- Carries the idle end of a cleaning roller and comes out with it when the user cuts off hair. 100,000 a year.
- Datum: the roller's axis, and the block's inner face, which looks at the roller.
- Shielded bearing 684 (4 × 9 × 4 mm), flush with the inner face. The roller's 4 mm pin ends 4.4 mm behind that face.
- Pocket in the frame, open downward: 14.6 mm wide at its mouth and 14.2 at its roof, 7.1 mm above the axis, 13.7 mm deep from the inner face.
- A guard closes the pocket 12 mm below the axis. Its finger, 13 mm wide, stands 7.2 mm behind the inner face and keeps the block from moving outward.
- With the guard off, block and roller slide 6.3 mm outward, then drop out.
- 1,250 rpm; up to 15 N across the axis in a jam. Dust, hair, damp.

The block must hold a bearing firmly, yet slide and drop out of a dirty pocket by hand. Acetal slides without grease and hardly swells in damp, so the bearing's seat keeps its size; I mould it.

It is 14 mm wide, 0.2 mm less than the pocket's narrow end, and reaches 7 mm above the axis, 0.1 mm under the roof. Its flat sides keep it from turning with the bearing. At 7 mm thick it leaves the finger 0.2 mm of play, and the pocket keeps more than the 6.3 mm that the roller needs to slide out.

The seat is 8.96 mm for the 9 mm ring, a light press with a lead-in at its mouth. Behind the bearing a smaller recess goes to 5.4 mm, so the pin's end runs 1 mm clear. The back is closed by 1.6 mm, which shuts hair out.

The foot below the seat is cored from the front, because solid acetal would sink and pull the seat out of round.

The model, in build123d:

```python
"""Idle block."""

from functools import cache
from build123d import *

THIN = 2.0
FINE = 1.6
DRAFT = 1.0
RIB_DRAFT = 0.6
ROLLER_R = 20
ROLLER_BITE = 1
ROLLER_Z = ROLLER_R - ROLLER_BITE
HOOD_Z = 7
IDLE_BLOCK_X = (-79.3, -86.3)
IDLE_BLOCK_W = 14
CUT = Mode.SUBTRACT
ASIDE = Mode.PRIVATE


def about(size, middle=0):
    return middle - size / 2, middle + size / 2


def level(z):
    return Plane.XY.offset(z)


def drafted(amount, taper=DRAFT, mode=Mode.ADD, sketch=None, both=False):
    """Extrudes a level sketch, narrowing by the taper on the way; both: with its mirror image across the YZ plane too."""
    solids = extrude(sketch, amount, dir=(0, 0, 1), mode=ASIDE).solids()
    for k, solid in enumerate(solids if taper else []):
        ends = solid.faces().filter_by(Plane.XY).sort_by(Axis.Z)
        neutral = Plane(ends[0 if amount > 0 else -1].center(), z_dir=(0, 0, amount))
        solids[k] = solid.draft([face for face in solid.faces() if face not in ends], neutral, taper)
    add([*solids, *(solid.mirror(Plane.YZ) for solid in solids if both)], mode=mode)


def block(xs, ys, zs, taper=RIB_DRAFT, r=0, mode=Mode.ADD, both=False):
    """A rectangle, true to size at the first z and drafted toward the second."""
    with BuildSketch(level(zs[0])) as base:
        with Locations((sum(xs) / 2, sum(ys) / 2)):
            size = abs(xs[1] - xs[0]), abs(ys[1] - ys[0])
            RectangleRounded(*size, r) if r else Rectangle(*size)
    drafted(zs[1] - zs[0], taper, mode, base.sketch, both)


def turned(profile, rounds=(), mode=Mode.ADD, angles=(0, 360)):
    """Revolves a profile of (r, z) about z; rounds: (corner's number, radius)."""
    with BuildSketch(Plane.XZ.rotated((0, 0, angles[0]))) as section:
        Polygon(*profile, align=None)
        for k, radius in rounds:
            fillet(section.vertices().sort_by_distance(profile[k])[0], radius)
    add(revolve(section.sketch, Axis.Z, angles[1] - angles[0], mode=ASIDE), mode=mode)


@cache
def make_idle_block():
    """It holds the roller's bearing and drops out with the roller."""
    with BuildPart() as holder:
        depth = IDLE_BLOCK_X[0] - IDLE_BLOCK_X[1]
        block(about(IDLE_BLOCK_W), (HOOD_Z - ROLLER_Z, IDLE_BLOCK_W / 2), (0, depth), r=1.5)
        turned([(0, 0), (4.8, 0), (4.48, 0.4), (4.48, 4), (3.7, 4), (3.6, depth - FINE), (0, depth - FINE)], mode=CUT)  # seat for bearing 684
        block(about(IDLE_BLOCK_W - 4), (HOOD_Z - ROLLER_Z + THIN, -6.8), (0, depth - FINE), DRAFT, 0.5, CUT)
    return holder.part


result = make_idle_block()
```
